Design the housing that joins a robot joint's motor to its reducer. Positions run along the axis from the reducer's rear face, plus toward the motor.

- Reducer: 70 mm across, with a 49.2 mm bore for centring. Nine M3 clearance holes lie on a 64 mm circle at 0°, 30°, 90°, 120°, 150°, 210°, 240°, 270° and 330°, and two radial slots for 3 mm dowels at 60° and 180°.
- Arm link behind: 56 mm bore, with six M3 threads at 30° and every 60° on, and two 3.05 mm holes for the dowels at 60° and 180°, all on the same 64 mm circle. In half of the joints there is no such link, and the housing hangs on the reducer.
- Shaft bearing: 27 mm outside, bonded in, from −1 to +3.
- Grease seal: 26 mm outside, from −6 to −2.
- Stator: 51 mm outside, bonded in, from 6 to 27.
- Rear cover: 52 mm spigot, from 30.5 to 36, held by three radial M2 screws at 60°, 180° and 300°, at 33.
- Joint torque: 60 N m, 120 N m for moments.
- 400 a year.

Bearing, seal, stator and reducer must share one axis, and all their seats are round. The housing is therefore turned from 6061-T6 and then drilled.

A 70 mm flange, 4 mm thick, lies between reducer and link. Six clearance holes let the long screws clamp all three together, so the joint's torque passes straight through the flange. The other three holes are tapped and hold the housing on the reducer, with or without a link. Two dowel holes are reamed tight: at 120 N m the dowels could take 120 / 0.064 = 1.9 kN each if the screws slipped.

In front, a 1.5 mm pilot centres the reducer, and a nose carries the seal inside it. A 1 mm lip parts seal and bearing. The case is 56 mm across and leaves 2.5 mm of wall round the stator, which stops against a 0.6 mm shoulder. At the rear the bore opens to 52 mm for the cover, whose three screws are countersunk so that the case still slides into the link.

CAD program (FreeCAD, mm):

```python
"""Large motor housing. Flange and pilot for the reducer; seats for the seal, the locating bearing, the stator and the rear cover.
Z points away from the motor, and the reducer's rear face lies at z = -23: the brief's position p is z = -23 - p."""

import FreeCAD as App
import Part
from FreeCAD import Vector

FIT = 0.02
LEAD = 0.3
SCREWS = 6  # in a plain circle
BEARING_WIDTH = 4
TIE_ANGLES = (0, 120, 240)
COVER_ANGLES = (60, 180, 300)
MOUNT_DOWELS = (60, 180)


class Drive:
    """One size of joint drive. Its fixed parts lie below z = 0, and the reducer's output face stands 3 above."""

    def __init__(self, r, case_r, stator_r, wave_r, mount_r, mount_m, shaft_r, bearing_r, gear, lip, stack, seal):
        self.r, self.case_r, self.stator_r, self.wave_r = r, case_r, stator_r, wave_r
        self.mount_r, self.mount_m = mount_r, mount_m
        self.bearing_r, self.lip, self.seal = bearing_r, lip, seal
        self.z_gear = -gear
        self.z_seat = self.z_gear - lip
        self.z_wall = self.z_gear - 3
        self.z_seal = self.z_wall + BEARING_WIDTH + 1
        self.seal_r = shaft_r + 3
        self.z_stack = self.z_wall - 3
        self.z_cover = self.z_stack - stack - 3.5
        self.z_end = self.z_cover - 5.5
        self.spigot_r = stator_r + 0.5


LARGE = Drive(r=35, case_r=28, stator_r=25.5, wave_r=24.5, mount_r=32, mount_m=3,
              shaft_r=10, bearing_r=13.5, gear=23, lip=4, stack=21, seal=4)


def clearance(m):
    return {2: 2.4, 3: 3.4}[m]


def plain(places, m, depth):
    return [drill_shape(p, clearance(m), depth + 0.5) for p in places]


def tapped(places, m, depth):
    return [drill_shape(p, m, depth) for p in places]


def sunk(places, m, depth, below=0):
    """Holes for ISO 10642 screws, whose heads lie so far below the face."""
    return [drill_shape(p, clearance(m), depth + 0.5, sink=2.24 * m + 2 * below) for p in places]


def doweled(places, d, depth):
    """Reamed for a dowel: tight in the piece that keeps it."""
    return [drill_shape(p, d - 0.02, depth + 0.5) for p in places]


def spaced(first=0, count=SCREWS):
    return [first + 360 * k / count for k in range(count)]


def circle(r, z, angles):
    return [App.Placement(Vector(), App.Rotation(Vector(0, 0, 1), a)) * App.Placement(Vector(r, 0, z), App.Rotation())
            for a in angles]


def radial(r, z, angles):
    return [p * App.Placement(Vector(), App.Rotation(Vector(0, 1, 0), 90)) for p in circle(r, z, angles)]


def turned(*corners):
    """Revolves corners (radius, z) about Z; a third number chamfers that corner."""
    points = []
    for before, here, after in zip(corners[-1:] + corners[:-1], corners, corners[1:] + corners[:1]):
        p = Vector(here[0], 0, here[1])
        if len(here) > 2:
            points += [p + (Vector(q[0], 0, q[1]) - p).normalize() * here[2] for q in (before, after)]
        else:
            points.append(p)
    section = Part.Face(Part.makePolygon(points + points[:1]))
    return section.revolve(Vector(0, 0, 0), Vector(0, 0, 1), 360)


def drill_shape(place, d, depth, sink=0):
    mouth = [(sink / 2 + 0.1, 0.1), (d / 2, (d - sink) / 2)] if sink else [(d / 2, 0.1)]
    hole = turned((0, 0.1), *mouth, (d / 2, -depth), (0, -depth))
    return hole.transformed(place.toMatrix())


def cover_screws(d, r):
    return radial(r, d.z_end + 3, COVER_ANGLES)


def motor_housing_bores(d):
    return (plain(circle(d.mount_r, d.z_gear, spaced(30)), d.mount_m, d.lip)
            + tapped(circle(d.mount_r, d.z_gear, TIE_ANGLES), d.mount_m, d.lip + 1.2)
            + doweled(circle(d.mount_r, d.z_gear, MOUNT_DOWELS), d.mount_m, d.lip)
            + sunk(cover_screws(d, d.case_r), 2, d.case_r - d.spigot_r, 0.2))


d = LARGE

pilot, seal, floor, seat = d.wave_r + 0.1 - FIT, d.seal_r, d.z_wall + BEARING_WIDTH, d.bearing_r + FIT / 2
nose, step = seal + 2, d.z_cover + 3
housing = turned(
    (seal, d.z_seal + d.seal, LEAD), (nose, d.z_seal + d.seal, LEAD), (nose, d.z_seal + 0.5), (pilot, d.z_seal - 0.5), (pilot, d.z_gear), (d.r - FIT, d.z_gear),
    (d.r - FIT, d.z_seat, LEAD), (d.case_r - FIT, d.z_seat), (d.case_r - FIT, d.z_end, LEAD), (d.spigot_r, d.z_end, LEAD), (d.spigot_r, step),
    (d.stator_r, step, LEAD), (d.stator_r, d.z_stack), (d.stator_r - 0.6, d.z_stack), (d.stator_r - 0.6, d.z_wall),
    (seat, d.z_wall, LEAD), (seat, floor), (d.bearing_r - 1.2, floor), (d.bearing_r - 1.2, d.z_seal), (seal, d.z_seal))

result = housing.cut(motor_housing_bores(d))
Part.show(result)
```
